A soldering machine's iron clamp rises in a slot in the front wall. A finger laid on the clamp can be pressed against the slot's top edge, which is only 1.2 mm of sheet. This part is to make that edge harmless.

Datum: the slot's top edge, on the wall's inner face.
- Slot 42 mm wide; wall of 1.2 mm steel, painted after this part is on.
- The wall is flat for 9.4 mm above the edge, then bends away to the rear.
- The clamp, 36 mm wide, stops 10 mm below the edge. The slide's rail begins 35.8 mm behind the wall.
- The clamp's top reaches from the front to 1.8 mm behind the wall's inner face. Behind that, the head's top is 4 mm lower. The iron's grip stands on the clamp's axis, 26.5 mm in front of the wall.
- The lift stalls at 75 N. On a finger 15 mm wide the pressure must stay below 40 N/cm².
- Nothing may stand below the edge.
- 300 a year.

To get 75 N under 40 N/cm² on a 15 mm finger, the edge needs a flat at least 12.5 mm deep. A folded angle of 1.2 mm DC01 gives that with one laser cut and one bend, and it welds to the steel wall and is painted with it.

The guard sits on the wall's front face, and its lower leg reaches 18 mm to the front. The bend's outer radius takes 3.2 mm of this, so 14.8 mm are flat, and the whole flat lies over the clamp. With the finger under all of it, that is 75 / (1.5 × 1.48) = 34 N/cm². Behind the wall the same flat would miss the clamp, whose top ends 1.8 mm behind the wall's inner face, while the flat would begin at 3.2 mm. The finger would be nipped where the clamp passes under the wall and the radius, 3 mm deep, at 75 / (1.5 × 0.3) = 167 N/cm² or more. In front, 8.5 mm are left to the iron's grip. The guard's underside is flush with the slot's edge, so it takes nothing from the clamp's 10 mm of clearance.

The lower leg stands out toward the operator's hands, so its front corners are rounded to 5 mm and the blank is tumbled before it is bent. The rounding begins 2 mm outside the slot, so the flat over the clamp stays whole.

The upright leg is 9 mm, as the wall bends away at 9.4. Above the radius 5.8 mm lie flat on the wall. That is too narrow for spot welds, which in 1.2 mm sheet are about 5.5 mm across and want about 12 mm of overlap, so the leg must be TIG welded to the wall down both its ends. At 56 mm long the guard passes the slot by 7 mm on each side, so a finger at the slot's corner meets it too.

CAD program (build123d, mm):

```python
"""Slot guard. Flush with the slot's top edge, so that a finger on the rising clamp meets a broad flat."""

from build123d import *

SKIN, SKIN_R = 1.2, 2  # sheet of shell, walls and covers, and its inner bend radius
GUARD_L, GUARD_LEGS = 56, (9, 18)  # upright and lower leg, on the wall's front face
GUARD_CORNER = 5  # on the lower leg, toward the operator


def bent(points, thickness, radius, side):
    """The section of a sheet whose outer face follows the points."""
    with BuildSketch() as section:
        with BuildLine():
            FilletPolyline(*points, radius=radius + thickness)
            offset(amount=thickness, side=side)
        make_face()
    return section.face()


with BuildPart() as guard:
    # y = 0 is the wall's inner face, so its front face is at -SKIN
    extrude(Plane.YZ * bent([(-SKIN, GUARD_LEGS[0]), (-SKIN, 0), (-SKIN - GUARD_LEGS[1], 0)], SKIN, SKIN_R, Side.RIGHT), GUARD_L / 2, both=True)
    fillet(guard.edges().filter_by(Axis.Z).group_by(Axis.Y)[0], GUARD_CORNER)

result = guard.part
```
